This piece closes the front of an equipment housing on an off-road vehicle and frames its lamps. Measure outboard from the housing's inner wall, and heights from the ground. A steel post, 60 mm wide, stands just inboard of the wall; its front is upright from 1,495 to 1,695 mm and leans back by 11 degrees below that. From the wall the front sweeps back by 13.6 degrees to the side skin at 590 mm. The hood above slopes at 33.5 degrees, meets the front at 1,695 mm by the wall and 1,782 mm at 540 mm out, then bevels down to the side. The wheel arch below rises from 1,513 mm at 100 mm out to 1,581 mm at the side; inboard of 100 mm it drops to 1,431 mm at 37 mm out and about 1,400 mm at the wall. Along the face, two 94 mm square lamps centre at 122 and 305 mm (heights 1,616 and 1,640), a camera at 213 mm (1,628) and three small lamps at 398 to 484 mm (about 1,660), each 28 by 96 mm with its top leaning 32 degrees inboard. Their holder sits 20 mm behind; a frame of that depth fills the gap and laps 8 mm behind the edge of the opening. Expect mud and spray; 60 a year.

The face carries only lamps and a camera and keeps out spray, so 2 mm aluminium 5052-H32 is enough, and it bends well. At 60 a year it is laser-cut and bent, with no press tool.

One blank makes four panels. The main panel follows the sweep. A 55 mm lap turns back onto the upright post, and a three-cornered gusset runs on down the leaning part to 1,400 mm, which closes the corner beside the arch. A 26 mm flange along the top lies under the hood, so the two can be riveted and sealed there.

All lamps and the camera share one window with rounded corners, 508 mm wide. Four 7.1 mm holes around it take pressed-in threaded posts for the lamp holder, which leaves no screw heads on the outside. Rows of 4.2 mm rivet holes join the post, side, arch and hood.

The part in FreeCAD (millimetres):

```python
"""Left nose face.

x points outboard from the vehicle's middle, so that the housing's inner wall lies at x = 600; y points to the rear, and z up from the ground.
"""

import math
import FreeCAD as App
import Part
from FreeCAD import Vector


def sin(degrees):
    return math.sin(math.radians(degrees))


def cos(degrees):
    return math.cos(math.radians(degrees))


def tan(degrees):
    return math.tan(math.radians(degrees))


WALL_X = 600
SKIN = 2
BOW_Y = 1628
DECK_Z = 1110
POST_W = 60
POST_X = WALL_X - POST_W / 2
ROOF_Z, ROOF_Y, KNEE_Y, CHIN_Z, SLOPE, SWEEP = 1942, 1330, 1703, 1495, 33.5, 13.6
KNEE_Z = ROOF_Z - (KNEE_Y - ROOF_Y) * tan(SLOPE)
LEAN = math.degrees(math.atan2(KNEE_Y - BOW_Y, CHIN_Z - DECK_Z))
SIDE_X = 1190
LAP_X = 545
BEVEL = 50
CREASE_R = 10
ARCH_Z = 1766
ARCH_OUT = 1240
ARCH_FALL = 30
COVE_X = 700
GUSSET_X = 637
GUSSET_Z = 1400
NOSE_FLANGE = 26
HEADLAMP = ((48, 1666, 14), (499, 1725, 14), (556, 1642, 12), (541, 1611, 12), (77, 1547, 12), (48, 1574, 12))  # along the face, height, corner
LAMP_LAP = 8


def outline(corners):
    """A closed outline through corners (point, radius)."""
    points, runs = [p for p, r in corners], []
    for k, (p, r) in enumerate(corners):
        back = (points[k - 1] - p).normalize()
        on = (points[(k + 1) % len(points)] - p).normalize()
        half = back.getAngle(on) / 2
        reach = r / math.tan(half)
        middle = p + (back + on).normalize() * (r / math.sin(half) - r)
        runs.append((p + back * reach, middle, p + on * reach))
    lines = []
    for last, run in zip(runs[-1:] + runs[:-1], runs):
        lines.append(Part.LineSegment(last[-1], run[0]).toShape())
        lines.append(Part.Arc(*run).toShape())
    return Part.Face(Part.Wire(lines))


def edges(panel):
    return list(zip(panel, panel[1:] + panel[:1]))


def normal(panel):
    return sum((a.cross(b) for a, b in edges(panel)), Vector()).normalize()


def shared(one, other):
    for i, (a, b) in enumerate(edges(one)):
        for j, (c, d) in enumerate(edges(other)):
            if (a - d).Length + (b - c).Length < 1e-3:
                return i, j
    return None


def inset(points, by):
    """The corners of an outline whose sides lie further in, by one size for each side."""
    up = normal(points)
    normals = [up.cross(b - a).normalize() for a, b in edges(points)]
    moved = []
    for k, p in enumerate(points):
        m, n = normals[k - 1], normals[k]
        shift = n.cross(up) * by[k - 1] + up.cross(m) * by[k]
        moved.append(p + shift * (1 / m.cross(n).dot(up)))
    return moved


def plate(points, t):
    return Part.Face(Part.makePolygon(points + points[:1])).extrude(normal(points) * t)


def folded(panels, t, toward):
    """Sheet of thickness t on one side of flat panels. Each panel is bent off the first one, with t as the radius inside the bend."""
    first = panels[0]
    if normal(first).dot(toward) < 0:
        first = first[::-1]
    m = normal(first)
    setback, solids, bends = [0] * len(first), [], []
    for panel in panels[1:]:
        if not shared(first, panel):
            panel = panel[::-1]
        i, j = shared(first, panel)
        a, b = edges(first)[i]
        n, way = normal(panel), (b - a).normalize()
        radius = t if m.cross(n).dot(way) > 0 else -t - t
        setback[i] = abs(radius) * math.tan(m.getAngle(n) / 2)
        flat = inset(panel, [setback[i] if k == j else 0 for k in range(len(panel))])
        solids.append(plate(flat, t))
        bends.append((i, edges(flat)[j], a, way, n, radius))

    flat = inset(first, setback)
    for i, edge, a, way, n, radius in bends:
        spans = [sorted((p - a).dot(way) for p in e) for e in (edges(flat)[i], edge)]
        start, stop = max(s[0] for s in spans), min(s[1] for s in spans)
        centre = a + way * start + m.cross(way) * setback[i] - m * radius
        middle = (m + n).normalize()
        near = [centre + v * radius for v in (m, middle, n)]
        far = [centre + v * (radius + t) for v in (m, middle, n)]
        section = Part.Wire([
            Part.Arc(*near).toShape(),
            Part.LineSegment(near[2], far[2]).toShape(),
            Part.Arc(*far[::-1]).toShape(),
            Part.LineSegment(far[0], near[0]).toShape(),
        ])
        solids.append(Part.Face(section).extrude(way * (stop - start)))
    return plate(flat, t).multiFuse(solids, 1e-5).removeSplitter()


def holes(spots, d, depth):
    """Cylinders that reach depth to either side of spots (point, direction)."""
    return [Part.makeCylinder(d / 2, 2 * depth, p - way * depth, way) for p, way in spots]


def spread(first, last, count):
    return [first + (last - first) * (k / (count - 1)) for k in range(count)]


def slope_z(y, below=0):
    return ROOF_Z - (y - ROOF_Y) * tan(SLOPE) - below / cos(SLOPE)


def arch_z(y, below=0):
    return ARCH_Z - (y - ARCH_OUT) * tan(ARCH_FALL) - below / cos(ARCH_FALL)


def face_y(x):
    return KNEE_Y - (x - WALL_X) * tan(SWEEP)


def leg_y(z):
    return BOW_Y + (z - DECK_Z) * tan(LEAN)


def on_slope(x, down, above=0):
    way = Vector(0, -sin(SLOPE), cos(SLOPE))
    return Vector(x, -(ROOF_Y + down * cos(SLOPE)), ROOF_Z - down * sin(SLOPE)) + way * above, way


def on_face(u, z, above=0):
    """A spot on the inside of the nose face, u outboard from the wall, and the way out."""
    way = Vector(sin(SWEEP), -cos(SWEEP), 0)
    return Vector(WALL_X + u * cos(SWEEP), -KNEE_Y + u * sin(SWEEP), z) + way * above, way


def face_at(x, z):
    return on_face((x - WALL_X) / cos(SWEEP), z, SKIN)


def face_rivets():
    return [face_at(x, arch_z(face_y(x)) + 16) for x in spread(COVE_X + 22, SIDE_X - 40, 8)]


def corner_rivets():
    y = face_y(SIDE_X)
    return [face_at(SIDE_X - 15, z) for z in spread(arch_z(y) + 45, slope_z(y, BEVEL) - 28, 4)]


def cheek_rivets():
    return [(Vector(POST_X, -(KNEE_Y + SKIN), (KNEE_Z + CHIN_Z) / 2 + z), Vector(0, -1, 0)) for z in spread(-72, 72, 4)]


def nose_rivets():
    return [on_slope(x, (face_y(x) - ROOF_Y) / cos(SLOPE) - NOSE_FLANGE / 2 - 2, SKIN) for x in spread(680, 1080, 5)]


def lamp_window():
    face = outline([(on_face(u, z, -5)[0], r) for u, z, r in HEADLAMP])
    return face.extrude(on_face(0, 0)[1] * 10)


def lamp_posts():
    corners = inset([Vector(u, z, 0) for u, z, r in HEADLAMP], [-(LAMP_LAP + 7)] * len(HEADLAMP))
    return [on_face(corners[k].x, corners[k].y) for k in (0, 1, 2, 5)]


def point(x, z):
    return Vector(x, -min(face_y(x), KNEE_Y), z)


def top(x, below=0):
    return point(x, slope_z(face_y(x), below))


def low(x):
    return point(x, arch_z(face_y(x), max(COVE_X - x, 0)))


def back(x):
    y = face_y(x) - NOSE_FLANGE * cos(SLOPE)
    return Vector(x, -y, slope_z(y, SKIN))


knee, chin = top(WALL_X, SKIN), point(WALL_X, CHIN_Z)
lap = [point(LAP_X, CHIN_Z), point(LAP_X, slope_z(KNEE_Y, SKIN))]
main = [
    top(SIDE_X - BEVEL - CREASE_R / 2, SKIN),
    top(SIDE_X - BEVEL + CREASE_R / 2, CREASE_R / 2),
    top(SIDE_X, BEVEL),
    low(SIDE_X),
    low(COVE_X),
    low(GUSSET_X),
    chin,
]
gusset = [chin, low(GUSSET_X), Vector(WALL_X + 1, -leg_y(GUSSET_Z), GUSSET_Z)]
flange = [knee, main[0], back(main[0].x - 20), back(WALL_X + 20)]

part = folded([main + [knee], gusset, [chin, knee] + lap[::-1], flange], SKIN, Vector(0, -1, 0))
part = part.cut(lamp_window())
part = part.cut(holes(face_rivets() + corner_rivets() + cheek_rivets() + nose_rivets(), 4.2, 5))
part = part.cut(holes(lamp_posts(), 7.1, 5))

result = part
Part.show(result)
```
